- Upper deck of a sorting robot's frame; carries a tipping tray for parcels of up to 5 kg. Datum: floor under the wheels, robot centre; x rearward.
- Underside 122 mm up, on M5 posts at (-119, ±112), (136, ±105) and M4 rods at (±80, ±145), which need play.
- Wheels at (0, ±145) rise to 124 mm.
- Hinge blocks: M4 at x -130 and 162, y -122 and -106. Buffers: M4 at (-141, 100), (173, 100).
- Gearmotor bracket below: M5 at x 84 and 100, y -76 and -8. Its crank and link rise through x 38 to 58, y -95 to -45.
- Battery, 72 x 134 mm, lifts out at (-77, 0); strap M4 at x -123 and -31, y -40.
- Radio board: M3 standoffs at x -23 and 77, y 15 and 85; no metal under its antenna.
- Cover: M4 at (±72, ±176), 102 mm up, and (-167, ±89), 125 mm up.
- Charging block: vertical face at x 196, M3 at y ±39, 87 mm up; live terminals behind.
- Cables pass through at (18, -14), (112, 48) and (-140, 56); the battery's 7 mm lead drops through just behind the battery, at y -4.
- 1,500 a year.

Many fixings share one level, and a few sit lower. One folded sheet of 3 mm 5052 reaches them all without a casting tool.

Four side tabs step down 23 mm to the cover's lower screws. A rear ear folds down to hold the charging block, with a cut-out 50 mm wide that keeps metal away from the live terminals.

In 3 mm an M4 thread has only about four turns, so the hinge, buffer, strap and cover screws go into clinch nuts. Their 5.4 mm holes are drilled in a jig after folding, so that their places do not depend on the bends. The rod holes are 4.8 mm, so the rods can settle before their screws are tightened.

The battery opening is 76 x 138 mm, 2 mm clear on each side. An 80 x 76 mm window lies under the antenna. Three 20 mm holes take cable grommets.

CAD program (FreeCAD, mm):

```python
"""Upper plate."""

import FreeCAD as App
import Part
from FreeCAD import Vector

SIDE_WELL_X, SIDE_WELL_Y, TAB_Z = 72, 176, 102
FRONT_WELL = (-167, 89)
PORT_Z = 87
TRAY_X = 16
CLEAR = {3: 3.4, 4: 4.5, 5: 5.5, 8: 9}
CLINCH = {4: (5.4, 7.9), 5: (6.4, 8.7)}  # hole and body of a self-clinching nut
STANDOFF_D = 4.2
DECK_Z, DECK_T, DECK_R = 122, 3, 4
DECK_TOP = DECK_Z + DECK_T
DECK_FRONT, DECK_REAR = [(-104, 152), (-150, 124), (-175, 88), (-183, 0)], [(130, 152), (168, 133), (187, 100)]
DECK_BAY = (34, 124)
TAB_W, TAB_LEG, TAB_TIP = 20, 162.5, 182
CASTER_FRONT, CASTER_REAR = (119, 112), (136, 105)
GROMMETS, GROMMET_D = [(18, -14), (112, 48), (-140, 56)], 20
TRACK = 290
FORK_HALF = 69
BLOCK_AXIS = 11
ROD_X = FORK_HALF + BLOCK_AXIS
ROD_HOLE = 4.8  # with play: the rods are screwed tight only when they stand in their bushings
HINGE_SPAN = 146
HINGE_T = 10
HINGE_SCREWS = (-122, -106)
ARM_T = 8
SHIM, SHIM_FLOAT = (10.1, 13, 1), 0.25
ARM_IN = HINGE_SPAN + HINGE_T / 2 + 1 + SHIM[2] + SHIM_FLOAT
BUFFER_Y = 100
CRANK_AT = (-42, 81)
TILT_BOLTS = [(x, CRANK_AT[0] + y) for x in (84, 100) for y in (-34, 34)]
CRANK_WAY_X, CRANK_WAY_Y = (35, 60), (-97, -43)  # the way of crank and link through the upper plate
BATTERY, BATTERY_X = (72, 134, 99), -77
PACK_SOCKET = (20, -4)
STRAP_Y = -40
STRAP_SCREWS = 46
CHARGE_X = 196
CHARGE_EAR = 96
CHARGE_SCREWS = 39
CONTACT_PITCH = 32
CONTROL_AT = (27, 50, DECK_Z + 8)
CONTROL_HOLES = (100, 70)


def corners(x, y):
    return [(a * x, b * y) for a in (-1, 1) for b in (-1, 1)]


def folded(outline, width, inner, outer):
    """Bent sheet from its sharp outline; inner and outer are the indices of the bends' corners."""
    sheet = Part.Face(Part.makePolygon(outline + [outline[0]])).extrude(width)
    for radius, bends in ((DECK_R, inner), (DECK_R + DECK_T, outer)):
        places = [outline[i] + width * 0.5 for i in bends]
        edges = [e for e in sheet.Edges if any((e.CenterOfMass - p).Length < 1e-4 for p in places)]
        sheet = sheet.makeFillet(radius, edges)
    return sheet


def window(center, size, radius):
    """A cutter through the sheet, rounded at the edges that run through its thickness."""
    box = Part.makeBox(*size, Vector(*center) - Vector(*size) * 0.5)
    return box.makeFillet(radius, [e for e in box.Edges if abs(e.Length - DECK_T) < 1e-4])


def hole(diameter, x, y, top=DECK_TOP):
    return Part.makeCylinder(diameter / 2, DECK_T, Vector(x, y, top - DECK_T))


RODS = corners(ROD_X, TRACK / 2)
CASTERS = corners(*CASTER_FRONT)[:2] + corners(*CASTER_REAR)[2:]
WELLS = [(x, y, TAB_Z) for x, y in corners(SIDE_WELL_X, SIDE_WELL_Y)] + [(FRONT_WELL[0], side * FRONT_WELL[1], DECK_TOP) for side in (-1, 1)]
HINGES = [TRAY_X - HINGE_SPAN, TRAY_X + HINGE_SPAN]
HINGE_BOLTS = [(x, y) for x in HINGES for y in HINGE_SCREWS]
BUFFERS = [(TRAY_X + side * (ARM_IN + ARM_T / 2), BUFFER_Y) for side in (-1, 1)]
CONTROL_POSTS = [(CONTROL_AT[0] + x, CONTROL_AT[1] + y) for x, y in corners(CONTROL_HOLES[0] / 2, CONTROL_HOLES[1] / 2)]
STRAP_BOLTS = [(BATTERY_X + side * STRAP_SCREWS, STRAP_Y) for side in (-1, 1)]
DECK_NUTS = WELLS + [(x, y, DECK_TOP) for x, y in HINGE_BOLTS + BUFFERS + STRAP_BOLTS]

leg_in, leg_out = TAB_LEG - DECK_T / 2, TAB_LEG + DECK_T / 2
tab_root = DECK_FRONT[0][1] - 2
tab_section = [
    (tab_root, DECK_TOP), (leg_out, DECK_TOP), (leg_out, TAB_Z), (TAB_TIP, TAB_Z),
    (TAB_TIP, TAB_Z - DECK_T), (leg_in, TAB_Z - DECK_T), (leg_in, DECK_Z), (tab_root, DECK_Z),
]
tabs = [
    folded([Vector(x - TAB_W / 2, side * y, z) for y, z in tab_section], Vector(TAB_W, 0, 0), (2, 6), (1, 5))
    for x, side in corners(SIDE_WELL_X, 1)
]
ear_root, ear_end = DECK_REAR[-1][0] - 2, PORT_Z - 14
ear_section = [
    (ear_root, DECK_TOP), (CHARGE_X, DECK_TOP), (CHARGE_X, ear_end),
    (CHARGE_X - DECK_T, ear_end), (CHARGE_X - DECK_T, DECK_Z), (ear_root, DECK_Z),
]
ear = folded([Vector(x, -CHARGE_EAR / 2, z) for x, z in ear_section], Vector(0, CHARGE_EAR, 0), (4,), (1,))

edges = []
for side in (-1, 1):
    front = [Vector(x, side * y, DECK_Z) for x, y in DECK_FRONT[:3]]
    rear = [Vector(x, side * y, DECK_Z) for x, y in DECK_REAR]
    edges += [Part.Arc(*front).toShape(), Part.Arc(*rear).toShape(), Part.makeLine(front[0], rear[0])]
(front_x, front_y), (rear_x, rear_y) = DECK_FRONT[2], DECK_REAR[2]
edges.append(Part.Arc(Vector(front_x, front_y, DECK_Z), Vector(*DECK_FRONT[3], DECK_Z), Vector(front_x, -front_y, DECK_Z)).toShape())
edges.append(Part.makeLine(Vector(rear_x, rear_y, DECK_Z), Vector(rear_x, -rear_y, DECK_Z)))
deck = Part.Face(Part.Wire(Part.sortEdges(edges)[0])).extrude(Vector(0, 0, DECK_T))

mid = DECK_Z + DECK_T / 2
windows = [window((0, side * (DECK_BAY[1] + 30), mid), (2 * DECK_BAY[0], 60, DECK_T), 5) for side in (-1, 1)]
windows.append(window((BATTERY_X, 0, mid), (BATTERY[0] + 4, BATTERY[1] + 4, DECK_T), 4))
# the way of the battery's lead
windows.append(window((BATTERY_X + BATTERY[0] / 2, PACK_SOCKET[1], mid), (52, 18, DECK_T), 4))
# no metal under the antenna
windows.append(window((CONTROL_AT[0], CONTROL_AT[1] + 18, mid), (80, 76, DECK_T), 8))
windows.append(window(
    (sum(CRANK_WAY_X) / 2, sum(CRANK_WAY_Y) / 2, mid),
    (CRANK_WAY_X[1] - CRANK_WAY_X[0], CRANK_WAY_Y[1] - CRANK_WAY_Y[0], DECK_T),
    4,
))
windows += [hole(GROMMET_D, x, y) for x, y in GROMMETS]
deck = deck.cut(windows)

plate = deck.multiFuse(tabs + [ear]).removeSplitter()

holes = []
for size, places in ((ROD_HOLE, RODS), (CLEAR[5], CASTERS + TILT_BOLTS), (STANDOFF_D, CONTROL_POSTS)):
    holes += [hole(size, x, y) for x, y in places]
holes += [hole(CLINCH[4][0], x, y, z) for x, y, z in DECK_NUTS]
# no metal near the live terminals
holes.append(window((CHARGE_X - DECK_T / 2, 0, PORT_Z - 11), (DECK_T, CONTACT_PITCH + 18, 40), 4))
for side in (-1, 1):
    holes.append(Part.makeCylinder(1.5, DECK_T, Vector(CHARGE_X, side * CHARGE_SCREWS, PORT_Z), Vector(-1, 0, 0)))

result = plate.cut(holes).removeSplitter()
Part.show(result)
```
